The left shin of our walking robot has to hang on the output of the knee drive, and come off again without disturbing that drive. This piece makes the connection on the outer side of the leg.

From the knee axis at the output face, outward positive: the output is 54 mm across, with a 20 mm centring bore 2.5 mm deep and six M4 threads on a 40 mm circle. The shin's flat face lies at 1 mm. Four round spigots, 12 mm across and 3.6 mm high, stand on it. Two have M4 threads, 39 mm ahead and 48 mm down, and 5 mm ahead and 84 mm down. Two have M5 through holes, at 25 and 63 mm, and at 32 and 81 mm.

The thigh's ring round the drive, 100 mm across, ends at the output face. From 8 mm above the knee axis upward, and farther than 49 mm from it, the thigh's side stands up to 9 mm out, but nowhere more than 6 mm behind the axis.

The knee turns 125° and passes 34 N m either way, with shocks at each step. Yearly need: three.

Four spigots can't all fit tightly in a printed piece, so only the two farthest apart locate. One enters a round socket with 0.3 mm of play and the other a slot that points at it. The other two sockets have 1.6 mm of room. The locating pair is 49.5 mm apart, so 34 N m puts 687 N on each, or 19 MPa over 12 × 3 mm.

The plate ends 14 mm outside the output face. That leaves the M5 heads flush, with solid material under them. A 54 mm boss and a short pilot meet the drive, and six sleeve seats there keep the M4 preload off the nylon.

PA12 sintered flat has its layers in the plane of the load. The outline is a disc of 40 mm radius that runs down to 95 mm, 5 mm past the lowest spigot.

CAD program (FreeCAD, mm):

```python
"""Left knee plate."""

import math
import FreeCAD as App
import Part
from FreeCAD import Vector

THREAD = {2.5: (2.9, 5.2, 4.5, 2), 3: (3.4, 6.4, 5.5, 2.5), 4: (4.5, 7.8, 7, 3), 5: (5.5, 9.5, 8.5, 4)}
LIMITER_D = 6
LIMITER_HEAD = 9.5
LIMITER_RIM = 0.8
PLAY = 0.3
LEAD_IN = 0.6
SPIGOT_D, SPIGOT_L, SPIGOT_ROOM = 12, 4, 1.6  # the shin's spigots: diameter, depth of their sockets, and room where they don't locate
FLANGE_D, FLANGE_CIRCLE, PILOT_D, PILOT_L = 54, 40, 20, 2
LINK_GAP = 1  # between a link and the next one, along their drive
RING_R = 50
DISC_R, PLATE_R = 47, 40  # lower end of the plate's front edge, ahead of the knee axis, and the plate's radius round that axis
SHIN_BACK = 8
KNEE_PLATE = 14
SHIN_BOLTS = [(-25, -63), (-32, -81)]
KNEE_SCREWS = [(-39, -48), (-5, -84)]
X = Vector(1, 0, 0)


def pads(spots, diameter, low, high):
    """Cylinders along x, from low to high, at each (y, z)."""
    return [Part.makeCylinder(diameter / 2, high - low, Vector(low, y, z), X) for y, z in spots]


def screw_holes(spots, size, seat, grip, sunk):
    """Clearance holes under screw heads, with a counterbore above them."""
    hole, bore = THREAD[size][:2]
    return pads(spots, hole, seat - grip - 0.1, seat) + pads(spots, bore, seat, seat + sunk)


def limiter_holes(spots, seat, grip, sunk):
    """Seats of the sleeves that take the screws' preload off the nylon and pass the torque into it by their flanks."""
    rim = seat - LIMITER_RIM
    return pads(spots, LIMITER_D, seat - grip - 0.1, rim) + pads(spots, LIMITER_HEAD + PLAY, rim, seat + sunk)


def spigot_sockets(pilot, far, others, low, high):
    """A round socket locates the piece, a slot that points at it clocks it, and the other sockets stand clear of their spigots."""
    radius = (SPIGOT_D + PLAY) / 2
    along = Vector(0, far[0] - pilot[0], far[1] - pilot[1]).normalize()
    side = X.cross(along) * radius
    centre = Vector(low, *far)
    reach = along * ((SPIGOT_ROOM - PLAY) / 2)
    a, b = centre - reach, centre + reach
    slot = Part.Wire([
        Part.LineSegment(a - side, b - side).toShape(),
        Part.Arc(b - side, b + along * radius, b + side).toShape(),
        Part.LineSegment(b + side, a + side).toShape(),
        Part.Arc(a + side, a - along * radius, a - side).toShape(),
    ])
    return [
        *pads([pilot], SPIGOT_D + PLAY, low, high),
        Part.Face(slot).extrude(X * (high - low)),
        *pads(others, SPIGOT_D + SPIGOT_ROOM, low, high),
    ]


def ring_of(diameter, angles):
    return [(diameter / 2 * math.cos(math.radians(a)), diameter / 2 * math.sin(math.radians(a))) for a in angles]


SIX = range(0, 360, 60)


def flange_boss(part, grip, sunk):
    """Boss and pilot on a drive's output, with six screw holes."""
    pilot = (PILOT_D - PLAY) / 2
    boss = [
        Part.makeCone(pilot - LEAD_IN, pilot, LEAD_IN, Vector(-PILOT_L, 0, 0), X),
        Part.makeCylinder(pilot, PILOT_L - LEAD_IN, Vector(LEAD_IN - PILOT_L, 0, 0), X),
        Part.makeCylinder(FLANGE_D / 2, LINK_GAP + 1, Vector(0, 0, 0), X),
    ]
    part = part.multiFuse(boss).removeSplitter()
    return part.cut(limiter_holes(ring_of(FLANGE_CIRCLE, SIX), grip, grip, sunk))


def onto_disc(start, end):
    """Where the line from start to end, a point on the plate's round, first meets that round."""
    along = (end - start).normalize()
    return end - along * (2 * end.dot(along))


def make_left_knee_plate():
    front, toe, heel, calf, back, top = [
        Vector(LINK_GAP, y, z)
        for y, z in [(-RING_R, 2), (-DISC_R, -95), (SHIN_BACK - 2, -95), (SHIN_BACK + 2, -62), *ring_of(2 * PLATE_R, [-30, 135])]
    ]
    back, top = onto_disc(calf, back), onto_disc(front, top)
    crown = Vector(LINK_GAP, *ring_of(2 * PLATE_R, [45])[0])
    outline = Part.Wire([
        *Part.makePolygon([top, front, toe, heel, calf, back]).Edges,
        Part.Arc(back, crown, top).toShape(),
    ])
    part = Part.Face(outline).extrude(X * (KNEE_PLATE - LINK_GAP))

    corners = [e for e in part.Edges if e.BoundBox.ZMax < -94.9 and e.BoundBox.XLength > 1]
    part = part.makeFillet(6, corners)
    rim = [e for e in part.Edges if e.BoundBox.XMin > KNEE_PLATE - 0.01]
    part = part.makeChamfer(3, rim)

    part = flange_boss(part, 6, 10)
    seat = LINK_GAP + 8
    return part.cut([
        *screw_holes(SHIN_BOLTS, 5, seat, 8, 8),
        *screw_holes(KNEE_SCREWS, 4, seat, 8, 8),
        *spigot_sockets(*KNEE_SCREWS, SHIN_BOLTS, LINK_GAP, LINK_GAP + SPIGOT_L),  # for the shin; 34 N m puts 19 MPa on the two that locate
    ]).removeSplitter()


result = make_left_knee_plate()
Part.show(result)
```
